Each end of a gantry's drive belt lies teeth down in an open grooved clamp, inside a tunnel in the carriage. This piece shuts the belt in, and passes the tension screw's push on to the clamp.

Datum: the belt's back, at its cut end. From there six teeth lie in the grooves, at 8 mm pitch and 3.2 mm high. The tunnel is 27 mm wide, and its roof is 9.85 mm above the belt's back. An M5 cap screw runs along the belt, 4.85 mm above the back, and its head pushes toward the cut end.

Just past the cut end stand the clamp's two lugs, 20.6 mm apart inside and 26.6 mm over their outsides, up to 9.35 mm above the belt's back. Allow 650 N: 450 N when motor and brake stop the axis together, and 200 N of pretension. The piece slides in lengthwise once the belt is laid. Yearly need: 120.

A plain block does both jobs. It is sawn from 30 x 10 mm flat bar of 6061-T6 and milled to 26 x 9.5 mm, 48 mm long, with one 5.5 mm hole drilled through its length for the screw.

The 48 mm cover all six teeth. Of the 9.85 mm above the belt the block leaves 0.35 mm, so the 3.2 mm teeth cannot climb out of their grooves, yet it still slides in by hand.

At 26 mm wide it has 1 mm of play in the tunnel and overlaps each lug by 2.7 mm. That gives 2 x 2.7 x 9.25 = 50 mm² of contact, so 650 N presses with 13 MPa, which is little for this alloy. The screw passes freely between the lugs.

The model, in CadQuery:

```python
"""Belt keeper. It slides in between the belt's back and the tunnel's roof; the tension screw passes through it.

The origin is on the screw's axis, level with the belt's cut end and 4.85 mm above the belt's back; x runs along the belt, over its teeth, and z up.
"""

import cadquery as cq

CLEAR = {4: 4.5, 5: 5.5, 6: 6.6, 8: 9}  # clearance holes
CLAMP_TEETH = 6
KEEPER = (26, 9.5)
AXIS_BELT = dict(pitch=8, width=20, land=0.7, back=1.55)  # HTD 8M-20

CLAMP_GRIP = CLAMP_TEETH * AXIS_BELT["pitch"]

wide, high = KEEPER
keeper = (
    cq.Workplane("YZ")
    .rect(wide, high)
    .circle(CLEAR[5] / 2)
    .extrude(CLAMP_GRIP)
)

result = keeper
```
